The folding arm of a spraying drone has a hinge inside a screwed sleeve. This part is the half on the outer tube. Datum: x outward on the arm's axis, from the pin; z up.

- Outer tube: 40 mm outside, 37 mm bore, starts at x = 23, with 4.5 mm holes above and below at x = 67.2.
- Fork: slot 12.1 mm high; vertical 5 mm pin at y = 14, fixed in the fork; end faces at x = 7.5, rounded to 7.5 mm about the pin.
- Two nested disc springs, 10 mm across and 1.25 mm high together, press on the part round the pin.
- It folds 113° toward +y.
- The sleeve has a 43.4 mm bore. Its 45° lip, 40.8 mm inside, pulls toward the fork at about x = 18, and slides off over the tube.
- A plug of 15.5 x 8.2 mm must pass through.
- Load: 147 N upward at x = 370.
- Wet, dusty. 3,600 a year.

Most surfaces are round about the arm's axis, so I turn the part from 6061-T6 bar and then mill the tongue. It is tumbled and anodised.

A 36.7 mm spigot, 52 mm long, leaves 0.15 mm all round for adhesive in the tube, and rivet holes back up the bond. At the tube's end the spigot sees 147 N x 347 mm / 1,680 mm³ = 30 MPa. A 45° shoulder, falling from 43 to 40 mm, takes the sleeve's pull.

The tongue is 12 mm thick, for 0.1 mm of play in the slot. An 18 mm bore passes the plug, which is 17.5 mm across its corners. The bore is wider than the tongue is thick, so it splits it into two prongs. Only about 2.5 mm remains between bore and pin hole, which is the spot to test.

The shoulder meets the fork's end faces on the side away from the pin. Toward the pin it is relieved by 0.4 mm and then cut back, so the fork's rounded end can turn. A 1 mm recess holds the disc springs.

The part in OpenSCAD (millimetres):

```openscad
// Hinge tongue.

$fn = 96;

TUBE_D = 40;
HINGE_D = 43;
HINGE_BORE = 18;
PIN_Y = 14;
PIN_D = 5;
BORE_FLARE = 1.5;
FOLD_SPRING_SEAT = [10.2, 1];
FOLD_ANGLE = 113;  // the motor's guard then stands 10 mm off the next arm
KNUCKLE_R = HINGE_D / 2 - PIN_Y;
// the open stop bears from here away from the pin, and the fork's knuckle turns clear of the tongue
STOP_Y = -4;
KNUCKLE_ROOM = 0.4;
TONGUE_W = 12;
SPIGOT_D = 36.7;
SPIGOT_BORE = 33;
SPIGOT_L = [40, 52];  // of fork and tongue
FLANGE_X = 23;
CONE_X = 17.5;  // the sleeve pulls on this 45 degree shoulder of the tongue
TONGUE_FLOOR_X = 15;
SLEEVE_X = [-25, 23];
SLEEVE_TRAVEL = 40;
RIVET_HEAD_D = 8.4;
RIVET_HOLES = [4.1, 4.5];
RIVET_X = [-60, SLEEVE_X[1] + SLEEVE_TRAVEL + RIVET_HEAD_D / 2];  // the outer heads stop the unscrewed sleeve

RUNNING = 0.03;
TONGUE_END = FLANGE_X + SPIGOT_L[1];
LEAD_IN = 0.6;
eps = 0.01;

// [x, radius]
TONGUE_PROFILE = [
    [-KNUCKLE_R, HINGE_D / 2],
    [CONE_X, HINGE_D / 2],
    [CONE_X + (HINGE_D - TUBE_D) / 2, TUBE_D / 2],
    [FLANGE_X, TUBE_D / 2],
    [FLANGE_X, SPIGOT_D / 2],
    [TONGUE_END - LEAD_IN, SPIGOT_D / 2],
    [TONGUE_END, SPIGOT_D / 2 - LEAD_IN],
    [TONGUE_END, SPIGOT_BORE / 2],
    [TONGUE_FLOOR_X, SPIGOT_BORE / 2],
    [TONGUE_FLOOR_X, HINGE_BORE / 2],
    [BORE_FLARE - KNUCKLE_R, HINGE_BORE / 2],
    [-KNUCKLE_R, HINGE_BORE / 2 + BORE_FLARE]
];
SHOULDER = [
    [KNUCKLE_R, -HINGE_D],
    [KNUCKLE_R, STOP_Y],
    [KNUCKLE_R + KNUCKLE_ROOM,
     PIN_Y - KNUCKLE_R * tan((FOLD_ANGLE - 90) / 2) + KNUCKLE_ROOM / tan(FOLD_ANGLE - 90)],
    [KNUCKLE_R / cos(FOLD_ANGLE - 90) + 2 * KNUCKLE_R * tan(FOLD_ANGLE - 90), PIN_Y + 2 * KNUCKLE_R]
];

module body() {
    rotate([0, 90, 0])
        rotate_extrude($fn = 192)
            polygon([for (p = TONGUE_PROFILE) [p[1], p[0]]]);
}

// What is cut away beside the tongue, on its upper side.
module cheek() {
    translate([0, 0, TONGUE_W / 2])
        linear_extrude(HINGE_D)
            polygon(concat(SHOULDER, [[-HINGE_D, PIN_Y + 2 * KNUCKLE_R], [-HINGE_D, -HINGE_D]]));
}

// What is cut away to round one side of a hinge half about the pin.
module knuckle_corner() {
    translate([0, PIN_Y])
        difference() {
            translate([-2 * KNUCKLE_R, 0])
                square(2 * KNUCKLE_R);
            circle(KNUCKLE_R + 0.001);
        }
}

module pin_hole() {
    translate([0, PIN_Y, -TONGUE_W / 2 - 3])
        cylinder(d = PIN_D + RUNNING, h = TONGUE_W + 3 + eps);
    translate([0, PIN_Y, TONGUE_W / 2 - FOLD_SPRING_SEAT[1]])
        cylinder(d = FOLD_SPRING_SEAT[0], h = FOLD_SPRING_SEAT[1] + 2 * eps);
}

module rivet_hole(x, d) {
    depth = 3 + d / 2;
    translate([x, 0, TUBE_D / 2 - depth])
        cylinder(d = d, h = depth);
}

difference() {
    body();
    for (side = [0, 1])
        mirror([0, 0, side]) {
            cheek();
            rivet_hole(RIVET_X[1], RIVET_HOLES[0]);
        }
    linear_extrude(2 * HINGE_D, center = true)
        knuckle_corner();
    pin_hole();
}
```
